This part carries four spring-pulled film petals and four antenna wires in a microwave-driven flower. Datum: centre of its top face.

- Stands on a flat plinth, 60 mm across, 6 mm below the datum.
- Petal roots at 0, 90, 180 and 270°: film 6 × 0.23 mm, last 2.6 mm straight. Ends at radius 4.5, 4.8, 4.7, 5.5 mm; depth 2.8, 3.8, 3.6, 5.4 mm; rising outward at 75, 79, 78, 85°. Each brings up to 3 N·mm, tipping it outward.
- Four 0.5 mm wires, fed from below: up at (±1.2, ±1.2), leaning up to 26° during feeding; along the underside past (4.2, 4.2) and its quarter turns; up at radius 20 mm, on the petals' angles, into 1.2 mm sleeves standing on top.
- Conductive adhesive joins the wires at the centre, below.
- 9 mm square pads lie on top, centred on the sleeves.
- Non-conducting; below 40 °C.
- 10 a year, no tooling.

Ten a year without tooling suits a PLA filament print, top face on the bed, with the wire holes drilled. The disc is 50 mm across because the pads reach out to 24.5 mm.

Each root gets a blind slot, 6.4 × 0.43 mm, whose floor sets the film's depth. The slot is skewed by its 0.2 mm play, so the loaded film bears on opposite walls at top and bottom and can't rock. Above it, a funnel lets the film bend freely.

The deepest slot has a 0.6 mm floor and ends just above the plinth. The bosses are only 5.2 mm wide, leaving the slots' ends open below the disc; closed ends would block the wires.

At the centre, a 6 mm well holds the adhesive and leaves a 0.6 mm web. A leaning wire passes its 1.1 mm holes; through the full 2.2 mm disc they would stop it at about 15°. A 28 mm foot ring stiffens the disc, with four 4.5 mm gaps for the wires.

The model, in build123d:

```python
"""Base. The origin is the centre of the foot ring's underside, on the plinth, 6 mm below the datum; +Z is up."""

from build123d import *

BASE_D = 50
DISC_T, RIM_T, RIM_TAPER = 2.2, 1.3, 2  # the underside thins toward the rim
UNDER = 3.8  # room under the disc for the leaves' tongues and the wires
TOP = UNDER + DISC_T
RIM_CHAMFER = 0.3
FOOT_D, FOOT_WALL, FOOT_GAP = 28, 4, 4.5  # foot ring, which stiffens the disc and is open where the wires pass
FOOT_GAP_ANGLE, FOOT_FLAT, FOOT_FLAT_ANGLE = 8, 0.8, -40  # the flat clocks the base for assembly
BOSS_INSIDE, BOSS_OUTSIDE, BOSS_W, BOSS_CHAMFER, SLOT_FLOOR = 1.3, 2.2, 5.2, 0.8, 0.6  # round each tongue's end
SLOT_PLAY, SLOT_END_PLAY = 0.2, 0.2
FUNNEL_L, FUNNEL_W = 4, 1.3  # above the slot, where the strip bends freely
LEAD_IN = 0.3
ANCHOR_R = 20
ANCHOR_HOLE_D = 0.8
STAMEN_XY, STAMEN_HOLE_D = 1.2, 1.1
WELL_D, WEB_T = 6, 0.6  # the stamens' holes lie in a thin web, which a leaning wire passes freely
HOLE_AT = 6.8
FILM_T = 0.23  # 900 gauge
STRIP_R, HINGE_ARC, TONGUE_ARC = 14, 30, 16
STRIP_ARC = HINGE_ARC + TONGUE_ARC  # the free strip is flat: all of this is the return spring's load
TONGUE_W = 6
TONGUE_L = 2.6
NECK_AT = 0.3
KINK = 8
PETALS = {"right": (0, 21), "rear": (90, 25), "left": (180, 24), "front": (270, 31)}
PAD_T = 1
PITCHES = (2, 1.1, 0.5, 0.5, 0.5, 1, 2)
FOOT_LEG, HEAD_LEG = 1.25, 1.8  # the spring's ends, bedded in silicone
SPRING_L = FOOT_LEG + sum(PITCHES) + HEAD_LEG
SPRING_SKEW = 15
SLEEVE_L = 2
TOGGLE_D = 0.7
ROOT_PLACE = Rot(0, -STRIP_ARC, 0) * Pos(0, 0, STRIP_R)
PAD_PLACE = Pos(HOLE_AT - NECK_AT, 0, STRIP_R - PAD_T)
HOOK_PLACE = PAD_PLACE * Pos(0, 0, PAD_T)
TOGGLE_PLACE = HOOK_PLACE * Pos(0, 0, TOGGLE_D / 2) * Rot(0, SPRING_SKEW, 0)
ANCHOR_PLACE = Pos(ANCHOR_R, 0, TOP)


def around(petal):
    return Rot(0, 0, PETALS[petal][0])


def spring_place(petal):
    """The spring's origin is the middle of its foot leg's crimp."""
    return around(petal) * ANCHOR_PLACE * Pos(0, 0, SLEEVE_L * 3 / 4) * Rot(0, SPRING_SKEW - KINK - PETALS[petal][1], 0)


def toggle_place(petal):
    return spring_place(petal) * Pos(0, 0, SPRING_L)


def leaf_place(petal):
    return toggle_place(petal) * TOGGLE_PLACE.inverse()


def slot_side():
    """Side view of a blind slot, along the tongue. The tongue's end stops on the floor, and the spring keeps it there.
    The slot is skewed by its play: the loaded tongue lies on the inner wall below and the outer wall above, and can't rock."""
    wide = FILM_T + SLOT_PLAY
    with BuildSketch() as side:
        Polygon((-TONGUE_L, -SLOT_PLAY), (0, 0), (LEAD_IN, -LEAD_IN), (FUNNEL_L, -FUNNEL_W), (FUNNEL_L, wide + LEAD_IN),
                (LEAD_IN, wide + LEAD_IN), (0, wide), (-TONGUE_L, FILM_T), align=None)
    return ROOT_PLACE * (Plane.XZ * side.sketch)


slot = extrude(slot_side(), TONGUE_W / 2 + SLOT_END_PLAY, both=True)
with BuildPart() as base:
    with BuildSketch(Plane.XZ):
        Polygon((0, UNDER), (BASE_D / 2 - RIM_TAPER, UNDER), (BASE_D / 2, TOP - RIM_T), (BASE_D / 2, TOP), (0, TOP), align=None)
    revolve(axis=Axis.Z)
    chamfer(base.edges().filter_by(GeomType.CIRCLE).sort_by(Axis.Z)[-1], RIM_CHAMFER)
    # foot ring, with the wires' ways and its flat
    with BuildSketch():
        Circle(FOOT_D / 2)
        Circle(FOOT_D / 2 - FOOT_WALL, mode=Mode.SUBTRACT)
        with PolarLocations(FOOT_D / 2 - FOOT_WALL / 2, len(PETALS), start_angle=FOOT_GAP_ANGLE):
            Rectangle(FOOT_WALL + FOOT_GAP / 2, FOOT_GAP, mode=Mode.SUBTRACT)
        with PolarLocations(FOOT_D / 2, 1, start_angle=FOOT_FLAT_ANGLE):
            Rectangle(2 * FOOT_FLAT, FOOT_D, mode=Mode.SUBTRACT)
    extrude(amount=UNDER)
    # bosses and slots for the leaves' tongues
    for petal in PETALS:
        end = (around(petal).inverse() * leaf_place(petal) * ROOT_PLACE * Pos(-TONGUE_L, 0, 0)).position
        with BuildSketch(Plane(around(petal) * Pos(end.X - BOSS_INSIDE, 0, UNDER))) as boss:
            Rectangle(BOSS_INSIDE + BOSS_OUTSIDE, BOSS_W, align=(Align.MIN, Align.CENTER))
            chamfer(boss.vertices().group_by(Axis.X)[0], BOSS_CHAMFER)
        extrude(amount=end.Z - SLOT_FLOOR - UNDER)
        with Locations(leaf_place(petal)):
            add(slot, mode=Mode.SUBTRACT)
    # well, and holes for both legs of each stamen, with a lead-in from below
    with Locations(Plane.YX.offset(-UNDER)):
        Hole(WELL_D / 2, DISC_T - WEB_T)
        with PolarLocations(ANCHOR_R, len(PETALS)):
            CounterSinkHole(ANCHOR_HOLE_D / 2, ANCHOR_HOLE_D / 2 + LEAD_IN, DISC_T + LEAD_IN, counter_sink_angle=90)
    with Locations(Plane.YX.offset(WEB_T - TOP)):
        with GridLocations(2 * STAMEN_XY, 2 * STAMEN_XY, 2, 2):
            CounterSinkHole(STAMEN_HOLE_D / 2, STAMEN_HOLE_D / 2 + LEAD_IN, WEB_T + LEAD_IN, counter_sink_angle=90)

result = base.part
```
